Six small drives in a prosthetic hand end in a worm and wheel. The worm must turn its wheel, and hold it still when the motor has no current.

- Wheel: bronze, 25 teeth, module 0.7, right-handed, 19.1 mm across, 4 mm wide, hollowed to suit a worm of 8.1 mm pitch diameter. Its tooth spaces are 0.90 mm wide on the pitch line. Centre distance 12.8 mm.
- Shaft: hardened steel, 3.012 mm across, pressed in from one end. Its 3.95 mm shoulder must stop on the worm's end face.
- Bearings: a flanged bush at each end, 7.5 mm apart between the flanges, which bear out to 5.8 mm and take the thrust.
- Loads: 1.2 Nm on the wheel at a stall, often; 4.4 Nm at rest, now and then.
- Friction about 0.12, with grease. Not sealed.
- Number needed: 1,800 a year.

To hold without current, the thread must be flatter than friction allows it to slip. One start with 2.2 mm lead on 8.1 mm gives 4.9°, against about 7° at a friction of 0.12.

In a grip the worm slides on bronze under up to 1.2 / 0.00875 = 137 N, and at rest it bears 4.4 / 0.00875 = 500 N, so it must be the harder and smoother partner. 420 stainless steel is turned, hardened to 50 HRC and polished, and the bore is ground for the press fit. It also resists damp in an open gear.

The thread is 0.85 mm thick on the pitch line, which leaves 0.05 mm of backlash. The steel is thinner than a standard thread, and the weaker bronze has the metal instead. The root stays 1.6 mm outside the bore, enough round a pressed shaft.

The length of 7.4 mm leaves 0.1 mm of end play between the flanges. Both ends taper to a flat 6 mm face that covers the flange. A 0.15 mm chamfer leads the shaft in and leaves a flat for its shoulder.

CAD program (build123d, mm):

```python
"""Worm."""

import math
from build123d import *

CUT = Mode.SUBTRACT
MODULE = 0.7
THICKENING = 0.25  # the bronze teeth are thicker, and the steel thread is thinner, by so much
WORM_D, WORM_L, WORM_BORE, WORM_LEAD, WORM_FACE_D, WORM_CONE = 9.5, 7.4, 3, 2.2, 6, 1
WORM_MOUTH = 0.15
WORM_PITCH_D = WORM_D - 2 * MODULE
WORM_ROOT_R = WORM_PITCH_D / 2 - 1.4 * MODULE


def both(width, middle=0):
    return middle - width / 2, middle + width / 2


def figure(corners):
    """A sketch through corners (u, v) or (u, v, radius)."""
    turn = sum(a[0] * b[1] - a[1] * b[0] for a, b in zip(corners, [*corners[1:], corners[0]]))
    with BuildSketch() as sketch:
        Polygon(*[tuple(c[:2]) for c in corners][:: 1 if turn > 0 else -1], align=None)
        for corner in corners:
            if len(corner) > 2:
                fillet(sketch.vertices().sort_by_distance((*corner[:2], 0))[0], corner[2])
    return sketch.sketch


def turned(profile, mode=Mode.ADD, frame=Location()):
    """Revolves (r, z) corners about the frame's z."""
    return revolve(figure(profile).moved(frame * Plane.XZ.location), Axis(frame), mode=mode)


def lead_in(frame, d, size=0.3):
    """A chamfer in the mouth of a bore that runs down the frame's z."""
    turned([(0, 0), (d / 2 + size, 0), (0, -d / 2 - size)], CUT, frame)


WORM_BLANK = [(WORM_FACE_D / 2, -WORM_L / 2), *[(WORM_D / 2, z) for z in both(WORM_L - 2 * WORM_CONE)], (WORM_FACE_D / 2, WORM_L / 2)]


def worm_groove():
    """Radius and half width of the worm's groove, at its root and just outside the tip."""
    half = lambda r: WORM_LEAD / 4 + THICKENING / 2 + (r - WORM_PITCH_D / 2) * math.tan(math.radians(20))
    return [(r, half(r)) for r in (WORM_ROOT_R, WORM_D / 2 + 0.2)]


(root, narrow), (tip, wide) = worm_groove()
end = WORM_L / 2
groove = Solid.sweep(figure([(root, -narrow), (tip, -wide), (tip, wide), (root, narrow)]).face().moved(Plane.XZ.location),
                     Edge.make_helix(WORM_LEAD, WORM_LEAD, WORM_PITCH_D / 2), is_frenet=True)
with BuildPart() as worm:
    turned([(WORM_BORE / 2, -end), *WORM_BLANK, (WORM_BORE / 2, end)], frame=Rot(0, 0, 40))
    for turn in range(-3, 3):
        add(groove.moved(Pos(0, 0, turn * WORM_LEAD)), mode=CUT)
    lead_in(Pos(0, 0, end), WORM_BORE, WORM_MOUTH)

result = worm.part
```
